Each of an aircraft's two fuel cell stacks hangs from one of these, so we need 80 a year. It links the stack's end plates to two rubber mounts.

Set y = 0 midway between the mounts. Their M4 bolts are at y = ±88. The end plates have upright M4 threads at y = -104 and y = 68, with their top faces level. The mounts' rubber starts 9 mm above those faces, and each bolt needs a 0.8 mm washer and a 3.2 mm nut in that height. The stack's length may differ by 2 mm either way and changes as it settles, so the plate at y = 68 must be free to move along y. It is held through a 6 mm bush with a flange 5.1 mm above the end plate; the screw tightens on the bush and must leave the rail free. A 3 g landing puts about 97 N on each piece, shared by both end plates.

Washer and nut take 4 of the 9 mm, which leaves 5 mm for the rail. A flat bar is enough: the rear mount takes about 39 N, 20 mm from the end plate, which gives 0.8 N m there, and the 16 by 5 mm section, less its slot, sees about 19 MPa.

The front end plate is fixed through a round hole. For the rear one I cut a slot along y, 6.3 mm wide and 10.3 mm long, so the 6 mm bush can travel 2 mm either way. Without it, the rail would hold the end plates apart as the stack settles.

The other three holes are 5 mm for M4, which takes up small errors between stack and mounts. The ends run 8 mm past the outer holes and have rounded corners.

With every feature in one plane, the rail is laser cut from 6061-T6 plate, tumbled to break the edges, and anodised. It slides only while it is thinner than the 5.1 mm under the bush's flange, and 5 mm plate may come almost 0.2 mm over. So the plate is measured before it is cut, and must be 5.05 mm thick or less; anodising adds about 0.02 mm.

CAD program (CadQuery, mm):

```python
"""Support rail. The back plate hangs in the slot: the stack's length may differ by 2 either way, and its springs can draw it up."""

import cadquery as cq

M4_CLEAR = 4.5
STACK_Y = -18
PACK_LEN = 156
SHEET_T = 1
END_T = 12
STACK_FLOAT = 2
END_AT = PACK_LEN / 2 + 2 * SHEET_T
RAIL_W = 16
RAIL_T = 5
RAIL_BUSH_D = 6
DAMPER_Y = 88

RAIL_SCREWS = [STACK_Y + t * (END_AT + END_T / 2) for t in (-1, 1)]

result = (
    cq.Workplane("XY")
    .center(0, (RAIL_SCREWS[0] + DAMPER_Y) / 2)
    .rect(RAIL_W, DAMPER_Y - RAIL_SCREWS[0] + RAIL_W)
    .extrude(RAIL_T)
    .edges("|Z")
    .fillet(5)
    .faces(">Z")
    .workplane(origin=(0, 0, RAIL_T))
    .pushPoints([(0, y) for y in (-DAMPER_Y, DAMPER_Y, RAIL_SCREWS[0])])
    .hole(M4_CLEAR + 0.5)
    .pushPoints([(0, RAIL_SCREWS[1])])
    .slot2D(2 * STACK_FLOAT + RAIL_BUSH_D + 0.3, RAIL_BUSH_D + 0.3, 90)
    .cutBlind(-RAIL_T)
)
```
